Design the right half of the front side rail of an oven's conveyor. It butts against the left half at x = 0, the oven's middle. Heights are from the underside of the end cross tube, and depths from the belt's middle; mm.
- Cross tube: x = 738.2 to 770, 50.8 high, its end face 258.8 deep. It needs closing.
- Oven wall 269 deep. A boss on the rail's outer face, at x = 385, height 25.8, stands in the gap; an M6 screw tip comes through.
- Heater tubes, 12 diameter, at x = 55, 165 and 275, height 25.8. The hot frame shifts about 1.5 around them.
- Bearing block, x = 655 to 731, inside the rail; M5 screws at x = 664 and 722, height 37. It drops in from above with its shaft.
- Belt edges 240 deep; the return run hangs 3.8 up and needs carrying.
- A lift-off tray, 516.4 wide, sits against the tube's outer face and must not slide sideways.

Load: 25 N, 480 beyond the boss. Food area, up to 300 °C. 600 a year.

A channel does three jobs here: its web takes the screws, its top flange stiffens it, and its bottom flange carries the belt's return run. I cut and bend it from 1.21 mm grade 304 stainless, since it lies beside food and gets welded.

The bottom flange is 32 mm wide, so the belt's edge laps it by 12 mm, and it ends 2 mm short of the cross tube. The top flange is 22 mm wide and stops at x = 635, 20 mm before the bearing block, which leaves the shaft a clear way in from above.

At the end the web keeps the tube's full height and closes it. It then runs 3 mm further as a nose, and two such noses hold the tray sideways with 0.6 mm of play each side.

Heater holes are 18 mm, 3 mm clear all round. The boss gets a 7 mm hole for its screw's tip, and the bearing screws 5.5 mm holes.

Strength is ample: the worst place is where the top flange stops, and 25 N × 230 mm over a section modulus of about 720 mm³ is 8 MPa there.

The model, in CadQuery:

```python
"""Drive rail front.

y is the height above the counter that the oven stands on: the cross tube's underside, the brief's height 0, is at y = 149.2.
z = 0 is the web's outer face, 260 from the belt's middle, and the belt lies toward -z.
"""

import cadquery as cq

HEAVY = 1.21
FRAME_L = 1540
RAIL_TOP = 200
RAIL_H = 50.8
RAIL_FLANGE, NOTCH_X, RAIL_NOSE = 22, 635, 3
RAIL_FOOT = 32
TUBE_W = 31.75
BOSS_X = 385
SHAFT_X = 705
SHAFT_Z = 178.2
BLOCK_SCREWS = ((-41, 8), (17, 8))
HEATER_D = 12
HEATER_PITCH = 110
HEATERS = 6
BANK_ZS = (175, 292)
RAIL_BOTTOM = RAIL_TOP - RAIL_H
TUBE_X = FRAME_L / 2 - TUBE_W
HEATER_XS = [HEATER_PITCH * (k - (HEATERS - 1) / 2) for k in range(HEATERS)]
BEARING_SCREWS = [(SHAFT_X + x, SHAFT_Z + z) for x, z in BLOCK_SCREWS]


def holes(d, spots, depth=HEAVY):
    """Round holes through a sheet that lies within depth of the XY plane."""
    return cq.Workplane("XY").pushPoints(spots).circle(d / 2).extrude(depth, both=True)


def flange(length, t, edge, inward, width):
    """A flange along x, bent down at y = edge; inward (1 or -1) points along y to the web."""
    return (
        cq.Workplane("YZ")
        .moveTo(edge + inward * 3 * t, 0)
        .lineTo(edge + inward * 2 * t, 0)
        .tangentArcPoint((edge, -2 * t), relative=False)
        .lineTo(edge, -width)
        .lineTo(edge + inward * t, -width)
        .lineTo(edge + inward * t, -2 * t)
        .tangentArcPoint((edge + inward * 2 * t, -t), relative=False)
        .lineTo(edge + inward * 3 * t, -t)
        .close()
        .extrude(length)
    )


# the halves are butt-welded in the tunnel and dressed flush
def rail():
    """Half a rail, since the brake is too short for one length."""
    web = cq.Workplane("XY", origin=(0, RAIL_BOTTOM + 2 * HEAVY, -HEAVY)).box(
        TUBE_X + 1, RAIL_H - 4 * HEAVY, HEAVY, centered=False
    )
    # closes the cross tube, and its nose locates the end tray
    nose = (
        cq.Workplane("XY", origin=(TUBE_X, RAIL_BOTTOM, -HEAVY))
        .box(TUBE_W + RAIL_NOSE, RAIL_H, HEAVY, centered=False)
        .edges("|Z and >X")
        .fillet(2)
    )
    return (
        web.union(nose)
        .union(flange(NOTCH_X, HEAVY, RAIL_TOP, -1, RAIL_FLANGE))
        .union(flange(TUBE_X - 2, HEAVY, RAIL_BOTTOM, 1, RAIL_FOOT))
        .cut(holes(HEATER_D + 6, [(x, BANK_ZS[0]) for x in HEATER_XS if x > 0]))
        .cut(holes(7, [(BOSS_X, BANK_ZS[0])]))  # room for the screw's tip behind the boss
    )


result = rail().cut(holes(5.5, BEARING_SCREWS))
```
